Design one stator tooth for a 12-slot motor; we need 600,000 a year. All heights are from the motor axis.

The tooth faces a bore of 28.6 diameter and is 24.5 long. It is wound by itself with 60 turns of 0.71 wire, then pushed endways into a yoke. The yoke has a flat at 25.8 and a dovetail slot 1 deep, 3.39 wide at the bottom, with 75° flanks. The joint must be tight without glue.

It carries 0.14 mWb alternating at 250 Hz, and about 11 N sideways at the bore at peak torque. Ten magnets of 31° pass it, and cogging should be low. A plastic cap sits on each end and needs a positive location at height 21, within 1.1 of depth. Neighbouring teeth stand at 30°, and copper needs every bit of the space between them.

At 250 Hz solid steel would heat up, so the tooth is a stack of 70 sheets of 0.35 mm silicon steel, stamped and interlocked in the die.

The body is 3.5 wide: 0.14 mWb / (3.5 × 24.5 mm²) = 1.63 T, about as much as this steel carries well. Any wider would take room from the copper. At the bore a shoe 4.8 wide stands out 0.65 on each side. Its width is matched to the 31° magnets to keep cogging low, which a test must confirm.

The dovetail is 3.4 wide, 0.01 more than its slot, so the flanks draw the tooth onto the yoke's flat. Side load is no issue: 11 N × 11.5 mm on the 2.86 neck gives about 4 MPa.

Each end has a 3 x 1 slot, three sheets deep, for the cap. It lies along the flux and leaves 1.25 of steel on both sides.

CAD program (build123d, mm):

```python
"""Tooth. It is wound by itself, and then pressed into the yoke."""

from build123d import *

BORE_D = 28.6
SHEET = 0.35
SHEETS = 70
STACK_L = SHEET * SHEETS
TOOTH_W, SHOE_W, SHOE_Y, YOKE_Y = 3.5, 4.8, 14.75, 25.8
DOVETAIL = (3.4, 1, 75)
TENON = (3, 1)
TENON_Y = 21
MORTISE_H = 3 * SHEET


def dovetail(tight=0):
    width, depth, angle = DOVETAIL
    with BuildSketch() as tail:
        with Locations((0, YOKE_Y)):
            Trapezoid(width - tight, depth, angle, rotation=180, align=(Align.CENTER, Align.MAX))
    return tail.sketch


def tooth_section(shoe_y, root_y):
    with BuildSketch() as section:
        Rectangle(TOOTH_W, root_y, align=(Align.CENTER, Align.MIN))
        Rectangle(SHOE_W, shoe_y, align=(Align.CENTER, Align.MIN))
        Circle(BORE_D / 2, mode=Mode.SUBTRACT)
    return section.sketch


def tenon(height, play=0):
    """Locates an end cap in the tooth's last three sheets; z = 0 is the end of the stack."""
    with BuildPart() as peg:
        with BuildSketch(), Locations((0, TENON_Y)):
            SlotOverall(*[size - play for size in TENON], rotation=90)
        extrude(amount=-height)
    return peg.part


REAR_END, FRONT_END = [Rot(0, angle, 0) * Pos(0, 0, STACK_L / 2) for angle in (0, 180)]

with BuildPart() as tooth:
    with BuildSketch():
        add([tooth_section(SHOE_Y, YOKE_Y), dovetail()])
    extrude(amount=STACK_L / 2, both=True)
    with Locations(REAR_END, FRONT_END):
        add(tenon(MORTISE_H), mode=Mode.SUBTRACT)

result = tooth.part
```
